Under a microscope's condenser, a fixed mount holds the field lens and serves as pivot for a polariser. Datum in mm: the optical axis, with z 0 on the base's seat.
- Seat: a 50 mm recess, with an M33 x 1 thread through the 5 mm deck.
- The surrounding cover has a 49 mm hole and its top at z 7.
- Lens: 30 in diameter, edge 4, crown 2 upwards, lower rim at z 17.
- Polariser ring: outside 60, bore 44 and 10.5 deep, underside at z 15. It turns by hand and stays where it is set. A 3 mm screw tip, at z 20 and radius 20.3, must keep it from lifting off.
- With stage and condenser both lowered, a 4 mm pin with a 3.4 mm end face, 32.9 from the axis, must land on the mount at z 15, with up to 50 N.
- 400 a year.

Lens seat, thread and pivot must share one axis, so this is a turned part in 6061, anodised.

An M33 thread and a 48 mm flange hold it on the deck. Above the cover it widens to a 70 mm rim, because the pin reaches out to 32.9 + 2 = 34.9 mm. The rim's underside is at 7.2 mm, just clear of the cover. Its top, at 15 mm, carries the polariser ring and catches the pin outside it. The pressure there is 50 / (π × 1.7²) = 5.5 MPa, which is harmless.

The ring turns on a 43.9 mm neck with 0.1 mm of play. A groove 3.6 mm wide and 40 mm across takes the screw's tip, so the ring can turn but not lift. A felt plug 4.2 mm long sits in a pocket 3.5 mm deep in the rim. The ring squeezes it by 0.7 mm, and that friction holds the angle.

The lens lies in a 30.1 mm bore, with room for cement, on the edge of a 28 mm opening.

The part in OpenSCAD (millimetres):

```openscad
// Field mount.

$fn = 180;

FELT_SEAT = 3.5;
edge = 0.3;
neck_edge = 0.25;
eps = 0.01;

// The (r, z) outline; outer corners and mouths are chamfered.
module profile() {
    polygon([
        [33 / 2 - edge, -6], [33 / 2, -6 + edge],
        [33 / 2, -2 - neck_edge], [33 / 2 - neck_edge, -2],
        [31.5 / 2, -2], [31.5 / 2, 0],
        [48 / 2 - edge, 0], [48 / 2, edge],
        [48 / 2, 7.2],
        [70 / 2 - edge, 7.2], [70 / 2, 7.2 + edge],
        [70 / 2, 15 - edge], [70 / 2 - edge, 15],
        [43.9 / 2, 15],
        [43.9 / 2, 18 - edge], [43.9 / 2 - edge, 18],
        [40 / 2, 18], [40 / 2, 21.6],
        [43.9 / 2 - edge, 21.6], [43.9 / 2, 21.6 + edge],
        [43.9 / 2, 25 - edge], [43.9 / 2 - edge, 25],
        // bore
        [30.1 / 2 + edge, 25], [30.1 / 2, 25 - edge],
        [30.1 / 2, 17], [28 / 2, 17],
        [28 / 2, -6 + edge], [28 / 2 + edge, -6]
    ]);
}

difference() {
    rotate_extrude() profile();

    translate([0, 27.5, 15 - FELT_SEAT])
        cylinder(d = 4.1, h = FELT_SEAT + eps);
}
```
